A spacer is needed on the main shaft of a toy gearbox. It keeps an acetal gear and the shaft in their places along the axis.

Measured from the end of a brass sleeve fixed to the shaft:
- sleeve: 4.2 mm outside, with a 0.1 mm chamfer on this end, whose flat face runs from 3.7 to 4.0 mm diameter;
- bearing flange that stops the spacer: at 9.6 mm, 5.5 mm diameter;
- shaft: hexagon, 3.35 mm over its corners;
- gear that rubs on the spacer's first end: ring-shaped face from 4.9 to 6.2 mm diameter, 450 rpm, light thrust;
- a turning disc on the next shaft comes within 3.05 mm of this shaft's axis, from 1.5 to 3.0 mm along.

The child slides it on by hand. Grease is present. Quantity: 50,000 a year.

The passing disc limits the outside to just under 6.1 mm, while the gear's face needs more than 4.9. At 5.5 mm the spacer gives the gear a seat and clears the disc by 0.3 mm.

It is a plain tube, 9.4 mm long in the 9.6 mm space, so it never clamps the shaft. A 3.5 mm bore slides over the hexagon's corners, which leaves a 1 mm wall. Nylon is chosen because the gear rubbing on it is acetal, and unlike plastics wear less on each other. Moulding on one core pin is the simplest way to make it.

Draft thins the outside to 5.2 mm at the far end, so the wide end faces the gear and gives it the broader seat. A flared mouth there, 4.1 mm wide, would leave no flat seat on the chamfered sleeve, whose face ends at 4.0 mm: the two would miss each other by 0.05 mm all round, and bevel would wedge on bevel. So the bore has no flare and is 3.5 mm right up to this end. The sleeve's whole face, 0.15 mm wide, bears on the spacer: enough for light thrust, but still the first place to look for wear.

CAD program (CadQuery, mm):

```python
"""Bushing."""

from math import radians, tan
import cadquery as cq

DRAFT = 0.8
SLOPE = tan(radians(DRAFT))
EYELET_BORE = 3.5
BUSHING_D = 5.5
BUSHING_L = 9.4


def turned(points):
    """The solid of revolution of an outline in radius and z."""
    return cq.Workplane("XZ").polyline(points).close().revolve(360, (0, 0, 0), (0, 1, 0))


outside = BUSHING_D
bore = EYELET_BORE
length = BUSHING_L

# A bore without a flare, so that the end at z = 0 seats flat on the sleeve's narrow face.
tube = turned([
    (bore / 2, 0),
    (outside / 2, 0),
    (outside / 2 - SLOPE * length, length),
    (bore / 2, length),
])

result = tube
```
